A pump's crankshaft runs in a ball bearing at each end of an oil-filled housing. This cover closes one end, keeps the bearing in place and holds the shaft's oil seal. Heights are from the housing's outer face, positive outward.

Requirements:
- Housing bore 62 mm, with a 0.5 mm chamfer at its mouth
- Bearing outer ring: face at -4.5 mm, 53 to 62 mm across; leave it 0.1 to 0.2 mm of end play
- Housing face 72 mm square, with four M6 threads on a 54 mm square
- Shaft 24 mm across from -2.5 to +12 mm, for a 24 x 35 x 7 mm lip seal
- On one side of the pump a guard with a 45 mm opening lies flat on the cover, under two diagonal screws
- Oil up to the shaft's axis inside, spray water outside, no pressure
- 12,000 a year

The seal has to run true to the shaft, so the spigot and the seal's seat should be turned in one chucking. I die cast the blank in A380, with a 4 mm plate, and machine only the spigot, joint face and seal seat.

The spigot is 61.94 mm across, for a 62 mm bore. It is 4.35 mm long, which leaves 0.15 mm to the bearing ring. Its 54 mm bore puts the rim over the outer ring only, clear of the balls.

An O-ring of 1.5 mm cord sits in a groove that leaves it 1.2 mm, a 20% squeeze. The groove starts 0.8 mm down, below the housing's chamfer.

The lip seal goes in from the inside over a 30 degree lead-in and stops against a lip with a 28 mm hole. Its seat needs more depth than the plate has, so a hub rises to 7 mm. At 41 mm across, the hub passes through the guard's opening.

The part in FreeCAD (millimetres):

```python
"""Bearing cover."""

import FreeCAD as App
import Part
from FreeCAD import Vector
from math import radians, tan

SIDES = (-1, 1)
STOCK = 0.5  # on the machined faces of die castings
LEAD_IN, SEAL_ANGLE = 0.5, 30  # chamfer of the bores that a seal is pushed into, and its angle for lip seals
BEARING_D = 62
BEARING_W = 17
BEARING_Y = 43
COVER_SPIGOT_D = BEARING_D - 0.06
BOSS_SIDE, BOSS_CORNER, BOSS_Y, COVER_SCREW_PITCH = 72, 6.5, 64.5, 54
COVER_SCREWS = [(a * COVER_SCREW_PITCH / 2, b * COVER_SCREW_PITCH / 2) for a in SIDES for b in SIDES]
COVER_T = 4
COVER_HOLE_D = 6.6
HUB_D = 41
HUB_H = 7
END_FLOAT = 0.15  # between each cover and its bearing
COVER_SPIGOT_L, COVER_SPIGOT_BORE = BOSS_Y - BEARING_Y - BEARING_W - END_FLOAT, 54
SHAFT_SEAL_D, SHAFT_SEAL_W, SHAFT_SEAL_AT, SHAFT_HOLE_D = 35, 7, -2, 28
GROOVE_W, GROOVE_DEPTH, COVER_GROOVE_AT = 2.2, 1.2, -3  # for O-rings of 1.5 cord


def slope(angle):
    return tan(radians(angle))


def polygon_face(points):
    return Part.Face(Part.makePolygon([*points, points[0]]))


def turned(*points):
    """A solid about Z from its half section of (radius, z)."""
    section = polygon_face([Vector(x, 0, z) for x, z in points])
    return section.revolve(Vector(0, 0, 0), Vector(0, 0, 1), 360)


def drafted(outline, z, height, angle):
    """A solid that stands on a convex, counterclockwise outline at z and narrows upwards."""
    base = [Vector(x, y, z) for x, y in outline]
    inset = height * slope(angle)
    top = []
    for i, point in enumerate(base):
        u = (point - base[i - 1]).normalize()
        v = (base[(i + 1) % len(base)] - point).normalize()
        top.append(point + (v - u) * (inset / u.cross(v).z) + Vector(0, 0, height))
    sides = [polygon_face([base[i - 1], base[i], top[i], top[i - 1]]) for i in range(len(base))]
    return Part.Solid(Part.Shell([polygon_face(base[::-1]), polygon_face(top), *sides]))


def lead_in(d, angle=45):
    """The chamfer at the mouth of a bore that runs down from z = 0."""
    depth = 2 * LEAD_IN / slope(angle)
    return turned((0, 0), (d / 2 + LEAD_IN, 0), (d / 2 - LEAD_IN, -depth), (0, -depth))


def doubled(half):
    """An outline from its right half."""
    return [*half, *[(-u, -v) for u, v in half]]


def boss_outline():
    """The bearing boss and its cover: a square with cut corners."""
    h, c = BOSS_SIDE / 2, BOSS_SIDE / 2 - BOSS_CORNER
    return doubled([(c, -h), (h, -c), (h + c * slope(1), 0), (h, c), (c, h)])


def bearing_cover_casting():
    spigot, seal = BEARING_D / 2 + STOCK, SHAFT_SEAL_D / 2 - STOCK
    end, lip = -COVER_SPIGOT_L - STOCK, SHAFT_SEAL_AT + SHAFT_SEAL_W - STOCK
    screw_holes = [cored_hole().translated(Vector(x, y, 0)) for x, y in COVER_SCREWS]
    casting = (
        drafted(boss_outline(), -STOCK, COVER_T + STOCK, 2)
        .fuse(turned((0, 1), (HUB_D / 2 + 0.2, 1), (HUB_D / 2, HUB_H), (0, HUB_H)))
        .fuse(turned((0, 0), (0, SHAFT_SEAL_AT), (HUB_D / 2, SHAFT_SEAL_AT), (HUB_D / 2 + 1, 0)))
        .fuse(turned((COVER_SPIGOT_BORE / 2 - 0.4, 0), (COVER_SPIGOT_BORE / 2, end), (spigot - 0.2, end), (spigot, 0)))
        .removeSplitter()
        .cut(turned((0, end), (seal + 0.3, end), (seal - 0.2, lip), (SHAFT_HOLE_D / 2 + 0.1, lip),
                    (SHAFT_HOLE_D / 2 - 0.1, HUB_H + 1), (0, HUB_H + 1)))
    )
    for hole in screw_holes:
        casting = casting.cut(hole)
    return casting


def cored_hole():
    """The cast clearance hole of a cover screw."""
    return turned((0, -1), (COVER_HOLE_D / 2 + 0.3, -1), (COVER_HOLE_D / 2 - 0.05, COVER_T + 1), (0, COVER_T + 1))


r, groove = COVER_SPIGOT_D / 2, BEARING_D / 2 - GROOVE_DEPTH
seal_bore = Part.makeCylinder(SHAFT_SEAL_D / 2, SHAFT_SEAL_W, Vector(0, 0, SHAFT_SEAL_AT))
seal_mouth = lead_in(SHAFT_SEAL_D, SEAL_ANGLE)
seal_mouth.rotate(Vector(0, 0, 0), Vector(1, 0, 0), 180)
seal_mouth.translate(Vector(0, 0, SHAFT_SEAL_AT))

result = (
    bearing_cover_casting()
    .cut(turned((COVER_SPIGOT_BORE / 2 - 1, -6), (BOSS_SIDE, -6), (BOSS_SIDE, 0), (r, 0), (r, COVER_GROOVE_AT + GROOVE_W),
                (groove, COVER_GROOVE_AT + GROOVE_W), (groove, COVER_GROOVE_AT), (r, COVER_GROOVE_AT),
                (r, 0.5 - COVER_SPIGOT_L), (r - 0.5, -COVER_SPIGOT_L), (COVER_SPIGOT_BORE / 2 - 1, -COVER_SPIGOT_L)))
    .cut(seal_bore)
    .cut(seal_mouth)
    .removeSplitter()
)
Part.show(result)
```
